Design the lid that mounts an RC servo in its tray, whose opening is 40.5 x 20.5 mm, steadies the upper shaft ends and limits the output's swing to 100 degrees each way. Heights count from the servo's bottom, x from mid-length: the lid starts at 24 mm, on a case 39.4 x 19.8 mm there whose lip, 37.5 x 17.5 mm and notched round the screws, rises 0.6 mm into the lid in a bead of sealant, and the mounting face lies at 26.9 mm with fixings on 49 x 10 mm for eyelets in 4.3 mm holes. Two 1.5 mm pins end at 35.8 mm, at x = 1.25 and 10.55, with gears on them up to 34.35 mm; the one at 1.25 is sunk to 32.95 mm round its pin, 8 mm across. A 6 mm output shaft at x = -10 needs seats for a bush 8.5 mm across and 2.25 mm high, from 34.45 mm up, and for an O-ring of 1 mm cord; the horn above starts at 39.8 mm. The shaft's stop tab points to the near end at neutral, is 22 degrees wide, reaches 7.2 mm out and 34 mm up, and strikes with 62 N. Four 2 mm screws on 35 x 15 mm come from below, their tips at 29.2 mm. Yearly need: 300,000, for wet, dusty cars.

ABS, moulded in a straight pull and parted at the underside of the ears. The ears are 2.6 mm thick, and their 4.3 mm holes open to the ends through 2.7 mm throats.

The roof falls toward the motor end. Over the second pin the slope would cut into the gear, so a raised platform houses the gears there and doubles as the label's seat. Bosses with 1.49 mm sockets steady both pins.

The roof and a collar under it hold the bush. Above it a 7.6 mm gland squeezes the O-ring's 1 mm cord into 0.8 mm. The conical boss round the gland ends at 38.9 mm, 0.9 mm under the horn.

Two blocks tied to roof and wall stop the tab. They overlap it by about 2.5 x 2.5 mm, so 62 N gives 10 MPa. They are cored to keep thick plastic from sinking.

The screws form their thread over about 5 mm, in pilots that taper to 1.55 mm at their blind ends. Where the screws bite, these are 1.64 to 1.73 mm wide at the output end and 1.57 to 1.66 mm at the motor end.

The model, in CadQuery:

```python
"""Top case."""

import math
import cadquery as cq

CASE_L, CASE_W, CORNER_R = 39.8, 19.8, 1.2  # nowhere longer, so that it tilts into a 40.5 x 20.5 tray opening, output end first
SEAM_Z = 24
ROOF_Z = 36.4
PAD_Z = 36.9
DRAFT, TOP_DRAFT = 0.5, 1.5
ROOF_EDGE_R, SKIRT_SIDE_L, SKIRT_STEP, SKIRT_EDGE_R = 0.6, 37, 0.15, 0.25  # the skirt's ends are a little narrower than its sides
NOSE_X, NOSE_Z = -18.1, 33.6  # chamfer at the output end
SLOPE_X, SLOPE_END_Z = 2.8, 31.8  # the roof falls toward the motor end
PAD_END_X, PAD_W, PAD_BULGE_R, PAD_LEAN = 0, 17.4, 3.1, 30
PLATFORM_X, PLATFORM_W, PLATFORM_BULGE_R = (0.8, 13.3), 16.8, 2.3
PLATFORM_SIDE_LEAN, PLATFORM_END_LEAN, PLATFORM_CORNER_R, PLATFORM_EDGE_R = 4, 36, 0.8, 0.25
BOSS_BASE_D, BOSS_TOP_D, BOSS_STEP, BOSS_Z, BOSS_HOLE_D = 13.8, 10.2, 0.25, 38.9, 6.5
LABEL_X = 7.1
LABEL_SIZE = (10.2, 15.4)
LABEL_MARGIN = 0.3
FILM = 0.1
EAR_SPAN, EAR_Z, EAR_T, EAR_CORNER_R, EAR_ROOT_R, EAR_MARK_D = 54.8, 26.9, 2.6, 1, 0.35, 2.6
EAR_HOLES, EAR_HOLE_D, EAR_THROAT, EAR_THROAT_R, EAR_EDGE_R = (49, 10), 4.3, 2.7, 0.55, 0.25
ROOM_L, ROOM_W, ROOM_CORNER_R = 37.7, 17.7, 0.7  # at the seam
ROOF_WALL = 1.2
CEILING_Z = 35.4
TOP_COLUMN_R = 1.75
LIP_PLAY = 0.1
LEAD_IN = 0.3
INNER_R = 0.4
SEAL_CHAMFER = 0.3  # leads in the lip of the case below and holds its bead of sealant, which runs inside the screws
SCREW_GRID = (35, 15)
SCREW_LEAD_IN = 0.2
PILOT_D, PILOT_DEPTH = 1.55, (10.3, 6.3)  # at the output end and at the motor end
PIN_CENTRES = 9.3
OUTPUT_CENTRES = 11.25
OUTPUT_X = -10
CENTRE_X = OUTPUT_X + OUTPUT_CENTRES
OUTER_X = CENTRE_X + PIN_CENTRES
TRAVEL = 100  # to each stop; the longest and shortest pulses are trimmed to command 90
GEAR3_Z = (26.6, 31.45, 32.95, 34.25)  # underside, top of the pinion, top of the sunk hub, top of the wheel
OUTPUT_Z = (26.1, 31.1, 34.35)  # the two faces of the wheel, shoulder
END_PLAY = 0.1
TAB_ANGLE = 22
STOP_W, STOP_WALL, STOP_CORE, STOP_CORE_R, STOP_R, STOP_Z = 3.3, 1.2, (3.2, 1.1), 6.2, 4.7, 31.5
GEAR3_ROOM_D = 15.7
PIN_D = 1.5
PIN_TOP_Z = 35.8
ROOF_SEAT_D = PIN_D - 0.01
PIN_BOSS_D, PIN_LEAD_IN, CENTRE_BOSS_D = 3.2, 0.15, 4.2
ROOF_BOSS_Z, CENTRE_BOSS_Z = OUTPUT_Z[2] + END_PLAY, GEAR3_Z[2] + END_PLAY  # the centre pin's boss reaches down into gear 3
BUSH_D = 8.5
BUSH_Z = (ROOF_BOSS_Z, 36.7)
COLLAR_D = 10.8
SHAFT_GLAND_D = 7.6
SHAFT_GLAND_Z = 38
EJECTOR_DEPTH = 0.06


def tan(degrees):
    return math.tan(math.radians(degrees))


def level(z, x=0):
    return cq.Workplane("XY", origin=(x, 0, z))


def drafted(outline, start_z, end_z, angle=DRAFT):
    """A prism that narrows from start_z toward end_z by the draft angle (widens, if it is negative); outline gives its section for an inset."""
    height = end_z - start_z
    end = outline(height * tan(angle)).moved(cq.Location(cq.Vector(0, 0, height)))
    return level(start_z).placeSketch(outline(0), end).loft(ruled=True)


def rounded_rect(length, width, radius):
    return cq.Sketch().rect(length, width).vertices().fillet(radius).reset()


def case_outline(inset=0):
    return rounded_rect(CASE_L - 2 * inset, CASE_W - 2 * inset, CORNER_R - inset)


def room_outline(inset=0):
    """The inside of a case part, with a screw column in each corner."""
    reach = 4
    column_r = TOP_COLUMN_R + inset
    return (
        cq.Sketch()
        .rect(ROOM_L - 2 * inset, ROOM_W - 2 * inset)
        .rarray(SCREW_GRID[0] + reach, SCREW_GRID[1] + reach, 2, 2)
        .rect(reach + 2 * column_r, reach + 2 * column_r, mode="s")
        .reset()
        .vertices("not (>X or <X or >Y or <Y)")
        .fillet(column_r)
        .reset()
        .vertices(">X or <X or >Y or <Y")
        .fillet(ROOM_CORNER_R - inset)
        .reset()
    )


def seam_mouth():
    """The chamfered mouth of the case part above a seam."""
    return drafted(lambda inset: room_outline(inset - SEAL_CHAMFER), SEAM_Z, SEAM_Z + SEAL_CHAMFER + LIP_PLAY / 2, 45)


def turned(*points, x=0, y=0):
    """A solid of revolution about an upright axis at x, y, from (radius, z) points."""
    return cq.Workplane("XZ", origin=(x, y, 0)).polyline(points).close().revolve(360, (0, 0, 0), (0, 1, 0))


def socket(d, mouth_z, end_z, x=0, y=0, lead=LEAD_IN, draft=DRAFT):
    """A cored hole with a lead-in at its mouth; d is its size at the far end."""
    mouth_r = d / 2 + (end_z - mouth_z - lead) * tan(draft)
    return turned((0, mouth_z), (mouth_r + lead, mouth_z), (mouth_r, mouth_z + lead), (d / 2, end_z), (0, end_z), x=x, y=y)


def screw_places():
    return [(x * SCREW_GRID[0] / 2, y * SCREW_GRID[1] / 2) for x in (-1, 1) for y in (-1, 1)]


def roof_profile(inset=0):
    """The case seen from the side, as a wide block; with an inset, the ceiling under it."""
    end = CASE_L / 2 + 1
    nose_rise = (ROOF_Z - NOSE_Z) / (NOSE_X + CASE_L / 2)
    fall = (ROOF_Z - SLOPE_END_Z) / (CASE_L / 2 - SLOPE_X)
    top = ROOF_Z - inset
    nose_x = NOSE_X + inset * (math.hypot(1, nose_rise) - 1) / nose_rise
    slope_x = SLOPE_X - inset * (math.hypot(1, fall) - 1) / fall
    points = [(-end, SEAM_Z), (end, SEAM_Z), (end, top - (end - slope_x) * fall), (slope_x, top), (nose_x, top), (-end, top - (end + nose_x) * nose_rise)]
    return cq.Workplane("XZ").polyline(points).close().extrude(CASE_W, both=True)


def platform(inset=0, top=PAD_Z):
    """The label platform, standing out of the roof's slope; with an inset, the hollow under it."""
    base = EAR_Z + EAR_T
    lean = tan(PLATFORM_END_LEAN)
    start, end = PLATFORM_X[0], PLATFORM_X[1] + (PAD_Z - top) * lean - inset / math.cos(math.radians(PLATFORM_END_LEAN))
    spread = (PAD_Z - base) * tan(PLATFORM_SIDE_LEAN)
    beyond = (
        cq.Workplane("XZ")
        .polyline([(end - lean, top + 1), (end + (top - base + 1) * lean, base - 1), (CASE_L, base - 1), (CASE_L, top + 1)])
        .close()
        .extrude(CASE_W, both=True)
    )
    block = (
        level(base, start - spread + CASE_L / 4)
        .rect(CASE_L / 2, PLATFORM_W + 2 * (spread - inset))
        .extrude(top - base, taper=PLATFORM_SIDE_LEAN)
        .cut(beyond)
    )
    if not inset:
        block = (
            block.edges()
            .filter(lambda e: e.BoundingBox().zlen > top - base - 0.01)
            .fillet(PLATFORM_CORNER_R)
            .faces(">Z")
            .edges()
            .fillet(PLATFORM_EDGE_R)
        )
    return block


def top_room():
    """The hollow of the top case."""
    return (
        roof_profile(ROOF_Z - CEILING_Z)
        .union(platform(ROOF_WALL, CEILING_Z))
        .intersect(drafted(room_outline, SEAM_Z, CEILING_Z))
    )


def ear_outline(inset=0):
    throat = EAR_THROAT + 2 * inset
    return (
        rounded_rect(EAR_SPAN - 2 * inset, CASE_W - 2 * inset, EAR_CORNER_R - inset)
        .rarray(*EAR_HOLES, 2, 2)
        .circle(EAR_HOLE_D / 2 + inset, mode="s")
        .reset()
        .rarray(EAR_SPAN, EAR_HOLES[1], 2, 2)
        .rect(EAR_SPAN - EAR_HOLES[0], throat, mode="s")
        .reset()
        .vertices()
        .filter(lambda v: abs(v.X) > EAR_HOLES[0] / 2 and abs(abs(abs(v.Y) - EAR_HOLES[1] / 2) - throat / 2) < 0.01)
        .fillet(EAR_THROAT_R - inset)
        .reset()
    )


def ears():
    """Both mounting ears as one plate, with their open holes."""
    return drafted(ear_outline, EAR_Z, EAR_Z + EAR_T, TOP_DRAFT).faces(">Z").edges().fillet(EAR_EDGE_R)


def stop_block():
    """One of the two cored blocks, tied to roof and wall, that the output gear's tab meets."""

    def section(inset):
        return (
            cq.Sketch()
            .push([(STOP_R + ROOM_W / 4, -STOP_W / 2)])
            .rect(ROOM_W / 2 - 2 * inset, STOP_W - 2 * inset)
            .reset()
        )

    def core(inset):
        return (
            cq.Sketch()
            .push([(STOP_CORE_R + STOP_CORE[0] / 2, -STOP_WALL - STOP_CORE[1] / 2)])
            .rect(STOP_CORE[0] - 2 * inset, STOP_CORE[1] - 2 * inset)
            .reset()
            .vertices()
            .fillet(INNER_R - inset)
            .reset()
        )

    room_r = GEAR3_ROOM_D / 2
    room_top_r = room_r - (CEILING_Z - STOP_Z) * tan(DRAFT)
    return (
        drafted(section, STOP_Z, CEILING_Z, -DRAFT)
        .cut(drafted(core, STOP_Z, CEILING_Z))
        .rotate((0, 0, 0), (0, 0, 1), 180 - TRAVEL - TAB_ANGLE / 2)
        .translate((OUTPUT_X, 0, 0))
        .intersect(cq.Workplane("XY").box(CASE_L, ROOM_W + 2 * INNER_R, 2 * ROOF_Z))
        .cut(turned((0, STOP_Z), (room_r, STOP_Z), (room_top_r, CEILING_Z), (0, CEILING_Z), x=CENTRE_X))
    )


def make_top_case():
    # gear housing with its chamfered nose and falling roof
    top = (
        drafted(case_outline, EAR_Z, ROOF_Z + 1, TOP_DRAFT)
        .intersect(roof_profile())
        .edges()
        .filter(lambda e: e.BoundingBox().zmin > EAR_Z + EAR_T and (abs(e.Center().y) > 1 or e.Center().z < ROOF_Z - 0.01))
        .fillet(ROOF_EDGE_R)
    )
    # skirt and ears
    skirt = (
        level(SEAM_Z)
        .placeSketch(rounded_rect(CASE_L, CASE_W - 2 * SKIRT_STEP, CORNER_R - SKIRT_STEP))
        .extrude(EAR_Z - SEAM_Z)
        .faces("<Z")
        .edges()
        .fillet(SKIRT_EDGE_R)
        .union(level(SEAM_Z).box(SKIRT_SIDE_L, CASE_W, EAR_Z - SEAM_Z, centered=(True, True, False)))
    )
    top = top.union(skirt).union(ears())
    bow = EAR_ROOT_R * (1 - math.sqrt(0.5))
    root = (
        cq.Workplane("XZ", origin=(CASE_L / 2, 0, EAR_Z))
        .moveTo(0, 0)
        .lineTo(EAR_ROOT_R, 0)
        .threePointArc((bow, -bow), (0, -EAR_ROOT_R))
        .close()
        .extrude(CASE_W / 2 - CORNER_R, both=True)
    )
    top = top.union(root).union(root.mirror("YZ"))
    top = top.cut(level(EAR_Z).pushPoints([(-EAR_HOLES[0] / 2, 0), (EAR_HOLES[0] / 2, 0)]).circle(EAR_MARK_D / 2).extrude(EJECTOR_DEPTH))
    # pad round the output, label platform and the bulge over the centre pin
    bulge_top_r = PAD_BULGE_R + (PAD_Z - ROOF_Z) * tan(PAD_LEAN)
    pad = (
        level(ROOF_Z, (NOSE_X + PAD_END_X) / 2)
        .rect(PAD_END_X - NOSE_X, PAD_W)
        .extrude(PAD_Z - ROOF_Z, taper=PAD_LEAN)
        .cut(turned((0, ROOF_Z), (PAD_BULGE_R, ROOF_Z), (bulge_top_r, PAD_Z), (0, PAD_Z), x=CENTRE_X))
    )
    top = top.union(pad).union(platform())
    top = top.union(level(CEILING_Z, CENTRE_X).circle(PLATFORM_BULGE_R).extrude(PAD_Z - CEILING_Z))
    label = rounded_rect(LABEL_SIZE[0] + 2 * LABEL_MARGIN, LABEL_SIZE[1] + 2 * LABEL_MARGIN, LABEL_MARGIN)
    top = top.cut(level(PAD_Z - FILM, LABEL_X).placeSketch(label).extrude(FILM))
    # stepped conical output boss
    step_z, top_r = BOSS_Z - BOSS_STEP, BOSS_TOP_D / 2
    top = top.union(turned((0, PAD_Z), (BOSS_BASE_D / 2, PAD_Z), (top_r + 0.1, step_z), (top_r - 0.15, step_z), (top_r - 0.2, BOSS_Z), (0, BOSS_Z), x=OUTPUT_X))
    # hollow, bush collar, pin bosses and stops
    top = top.cut(top_room()).cut(seam_mouth())
    for x, d, z in ((OUTPUT_X, COLLAR_D, ROOF_BOSS_Z), (CENTRE_X, CENTRE_BOSS_D, CENTRE_BOSS_Z), (OUTER_X, PIN_BOSS_D, ROOF_BOSS_Z)):
        top = top.union(turned((0, z), (d / 2, z), (d / 2 + 0.1, CEILING_Z), (0, CEILING_Z), x=x))
    stop = stop_block()
    top = top.union(stop).union(stop.mirror("XZ"))
    # bush seat, seal gland, shaft hole, pin sockets and screw pilots
    top = top.cut(socket(BUSH_D, ROOF_BOSS_Z, BUSH_Z[1], OUTPUT_X))
    top = top.cut(socket(SHAFT_GLAND_D, BUSH_Z[1], SHAFT_GLAND_Z, OUTPUT_X, lead=0.1))
    top = top.cut(socket(BOSS_HOLE_D, SHAFT_GLAND_Z, BOSS_Z, OUTPUT_X, lead=0.1))
    for x, z in ((CENTRE_X, CENTRE_BOSS_Z), (OUTER_X, ROOF_BOSS_Z)):
        top = top.cut(socket(ROOF_SEAT_D, z, PIN_TOP_Z + 0.15, x, lead=PIN_LEAD_IN, draft=0))
    for x, y in screw_places():
        top = top.cut(socket(PILOT_D, SEAM_Z, SEAM_Z + PILOT_DEPTH[x > 0], x, y, SCREW_LEAD_IN))
    return top


result = make_top_case()
```
